Each levelling rod of a robot pivots on a pair of taper roller bearings. A cover must close the housing's open end and keep the outer bearing cup in place.

All heights are from the housing's end face:

- Bore 61.96 mm; the cup's thin face lies 15 mm down.
- A peelable shim, about 0.5 mm thick when fitted and 59 mm in bore, goes between cover and cup.
- The bearing's cage needs a clear bore of 59 mm for 5 mm beside the cup.
- A locknut 52 mm across turns inside and stands 0.5 mm above the face; the pin's end stands 1.5 mm above it.
- The end face is about 88 mm across at the smallest of the housings, with four M4 threads on a 73 mm circle.
- Side push in a fast swing: up to about 300 N.
- Must keep grease in and cement dust out.
- 800 a year.

One turned piece does both jobs: a flange closes the housing and a spigot reaches down to the cup.

The spigot is 14.5 mm long, which with the 0.5 mm shim makes up the 15 mm to the cup. It is 61.91 mm across and slides into the bore. Inside it is 55 mm wide, 1.5 mm clear of the nut all round, and opens to 59 mm over the last 5 mm for the cage. That leaves a lip of about 1.5 mm, enough for a 300 N push.

The flange is 86 mm across and 5 mm thick. Its inside is sunk by 2.5 mm, so the turning pin stays 1 mm away. Four countersunk M4 screws leave the outside flush. C45 turns cleanly at this thin lip, and the cap is blackened so that its fit does not change.

CAD program (build123d, mm):

```python
"""Rod cap."""

import math
from collections import namedtuple
from build123d import *

WAYS = {"+X": (1, 0, 0), "-X": (-1, 0, 0), "+Y": (0, 1, 0), "-Y": (0, -1, 0), "+Z": (0, 0, 1), "-Z": (0, 0, -1)}
PITCH = {3: 0.5, 4: 0.7, 5: 0.8, 6: 1, 8: 1.25, 10: 1.5, 12: 1.75, 14: 2, 16: 2, 20: 2.5}
CLEARANCE = {3: 3.4, 4: 4.5, 5: 5.5, 6: 6.6, 8: 9, 10: 11, 12: 13.5, 16: 17.5, 20: 22}
STOCK = 3
LEAD = 0.8
Facing = namedtuple("Facing", "way level at d stock", defaults=[STOCK])
Seat = namedtuple("Seat", "way level at d depth lead", defaults=[LEAD])
Slot = namedtuple("Slot", "way level ends width depth lead", defaults=[0.5])
Holes = namedtuple("Holes", "way level points d depth kind")
CENTRE = (0, 0)


def polar(r, angle, at=CENTRE):
    return at[0] + r * math.cos(math.radians(angle)), at[1] + r * math.sin(math.radians(angle))


def circle_of(count, d, first=0, at=CENTRE):
    return [polar(d / 2, first + 360 * k / count, at) for k in range(count)]


def sign(way):
    return 1 if way[0] == "+" else -1


def spot(way, at, level):
    return Vector({"X": (level, *at), "Y": (at[0], level, at[1]), "Z": (*at, level)}[way[1]])


def mouth(way, at, level):
    return Plane(spot(way, at, level), x_dir=(0, 1, 0) if way[1] == "X" else (1, 0, 0), z_dir=WAYS[way]).location


def mouths(holes, lift=0):
    return [mouth(holes.way, at, holes.level + sign(holes.way) * lift) for at in holes.points]


Pivot = namedtuple("Pivot", "pin outside width cup mouth throat sleeve seal nut cap screws")
ROD_PIVOT = Pivot(35, 62, 18, 14, 59, 50.5, 42, 55, 52, 86, 73)  # taper rollers 32007
MAIN_PIVOT = Pivot(40, 68, 19, 14.5, 65, 57, 48, 62, 58, 90, 78)  # taper rollers 32008
NUT = 9
CAP_THICK = 5
CAGE = 5
SHIM = 0.5
NUT_WASHER = 2.5
PRESS, SLIDE = 0.04, 0.05  # a shaft over and under its hole


def cup_depth(p):
    """From the cap's seat to the outer cup of a pair."""
    return NUT + 2 + p.width - p.cup


def turned(profile):
    """A solid of revolution about Z from points (r, z)."""
    return Solid.revolve(Face(Wire.make_polygon([(r, 0, z) for r, z in profile])), 360, Axis.Z)


def belt(circles):
    """The outline that runs anticlockwise round circles (x, y, r); a negative r is a hollow curve."""
    pairs = list(zip(circles, circles[1:] + circles[:1]))
    heads = [math.atan2(b[1] - a[1], b[0] - a[0]) - math.asin((b[2] - a[2]) / math.dist(a[:2], b[:2])) for a, b in pairs]
    edges = []

    def on(c, head):
        return c[0] + c[2] * math.sin(head), c[1] - c[2] * math.cos(head)

    for k, (a, b) in enumerate(pairs):
        come, go = heads[k - 1], heads[k]
        turn = (go - come) % math.tau if a[2] > 0 else -((come - go) % math.tau)
        edges += [Edge.make_three_point_arc(on(a, come), on(a, come + turn / 2), on(a, go)), Edge.make_line(on(a, go), on(b, go))]
    return Face(Wire(edges))


def groove(ends, width):
    return belt([(*at, width / 2) for at in ends])


def hole_profile(holes):
    r, depth = holes.d / 2, holes.depth
    if holes.kind == "tap":
        core, end = r - PITCH[holes.d] / 2, depth + 2 * PITCH[holes.d]
        return [(0, STOCK), (r, STOCK), (r, -depth), (core, -depth), (core, -end), (0, -end)]
    if holes.kind == "ream":
        return [(0, STOCK), (r, STOCK), (r, -depth), (r - 0.15, -depth), (r - 0.15, -depth - 1), (0, -depth - 1)]
    if holes.kind == "sink":  # for ISO 10642 heads
        rim, r = 1.12 * holes.d + 0.1, CLEARANCE[holes.d] / 2
        return [(0, 1), (rim, 1), (rim, 0), (r, r - rim), (r, -depth), (0, -depth)]
    return [(0, STOCK), (r, STOCK), (r, -depth), (0, -depth - 0.6 * r * ("point" in holes.kind))]


def slot_outline(slot, lift=0, wider=0):
    """A slot's outline in the piece, that far above its mouth and that much wider all round."""
    a, b = (spot(slot.way, at, slot.level + sign(slot.way) * lift) for at in slot.ends)
    return Plane(a, x_dir=b - a, z_dir=WAYS[slot.way]) * groove([CENTRE, ((b - a).length, 0)], slot.width + 2 * wider)


def machine(*features):
    """Cuts facings, seats, slots and holes from the piece that is being built."""
    cutters = []
    for f in features:
        if isinstance(f, Facing):
            cutters.append(mouth(f.way, f.at, f.level) * Solid.make_cylinder(f.d / 2, f.stock + 1))
        elif isinstance(f, Seat):
            r = f.d / 2
            rim = [(r + f.lead, 0.5), (r + f.lead, 0), (r, -f.lead)] if f.lead else [(r, 0.5)]
            cutters.append(mouth(f.way, f.at, f.level) * turned([(0, 0.5), *rim, (r, -f.depth), (0, -f.depth)]))
        elif isinstance(f, Slot):
            levels = [(0.5, f.lead), (0, f.lead), (-f.lead, 0), (-f.depth, 0)]
            cutters.append(Solid.make_loft([slot_outline(f, z, wider).outer_wire() for z, wider in levels], ruled=True))
        else:
            cutter = turned(hole_profile(f))
            cutters += [place * cutter for place in mouths(f)]
    add(cutters, mode=Mode.SUBTRACT)


def revolved(profile, *features, coves=()):
    """coves: inside corners of the profile, each with its radius."""
    with BuildPart() as piece:
        with BuildSketch(Plane.XZ) as section:
            Polygon(*profile, align=None)
            for at, radius in coves:
                fillet(section.vertices().sort_by_distance(at)[0], radius)
        revolve(axis=Axis.Z)
        if features:
            machine(*features)
    return piece.part


def cap_profile(p, depth, mouth, recess=0):
    """The face that seats on the housing is z = 0; the spigot holds the outer cup through a shim, its mouth clears the cage and its recess the pin."""
    r, inside, end = (p.outside - PRESS - SLIDE) / 2, p.seal / 2, SHIM - depth
    step = [(inside, end + CAGE), (mouth / 2, end + CAGE)] if mouth > p.seal else []
    return [(0, recess), (inside, recess), *step, (mouth / 2, end), (r - 0.3, end), (r, end + 0.3), (r, 0), (p.cap / 2, 0), (p.cap / 2, CAP_THICK - 0.8),
            (p.cap / 2 - 0.8, CAP_THICK), (0, CAP_THICK)]


def cap_holes(p):
    return Holes("+Z", CAP_THICK, circle_of(4, p.screws, 45), 4, CAP_THICK, "sink")


ROD_CAP, MAIN_CAP = (cap_profile(p, cup_depth(p), p.mouth, NUT_WASHER) for p in (ROD_PIVOT, MAIN_PIVOT))


def on(place, holes, lift=0):
    return [place * at for at in mouths(holes, lift)]


result = revolved(ROD_CAP, cap_holes(ROD_PIVOT))
```
